The battery of a toy quadcopter rattles in its bay unless something holds it against the door. Please design that something.

The cell is a soft pouch, 20.5 x 32 x 7 mm and 8 g, lying flat on the closed door. Above its top face there is a 2.8 mm gap to the plastic roof of the bay. The roof has openings. The solid area between them is 16.8 mm wide, centred on the cell, and runs from 7.5 mm ahead of the cell's middle to 5.1 mm behind it. A screw's tip ends flush with this area, 3.8 mm ahead of the cell's middle, and must not touch the pouch.

The owner takes the cell out for every charge, so the part must stay in place by itself. It must not dent the pouch, even in a 1 m drop. Cells vary a little in thickness. The quantity is 100,000 a year.

A pouch cell must be held by something softer than itself. Moulded ribs or a spring would press on a line and could dent it, and they cope badly with cells of varying thickness. A block of foam spreads the load and takes up the difference.

The foam is 4 mm thick in a 2.8 mm gap, so the closed door squeezes it by 1.2 mm, or 30%. That keeps the cell down on the door and leaves some travel for a drop.

At 16 x 9 mm it fits on the solid part of the roof, centred over the cell, and covers the screw's tip. It comes from self-adhesive sheet on a simple steel-rule die. The corners have a 1 mm radius, because sharp ones are the first to peel when cell after cell is pressed up against them and rubs a little.

The model, in CadQuery:

```python
"""Foam pad."""

import cadquery as cq

PAD_SIZE, PAD_T = (16, 9), 4

result = (
    cq.Workplane("XY")
    .rect(*PAD_SIZE)
    .extrude(-PAD_T)
    .edges("|Z")
    .fillet(1)
)
```
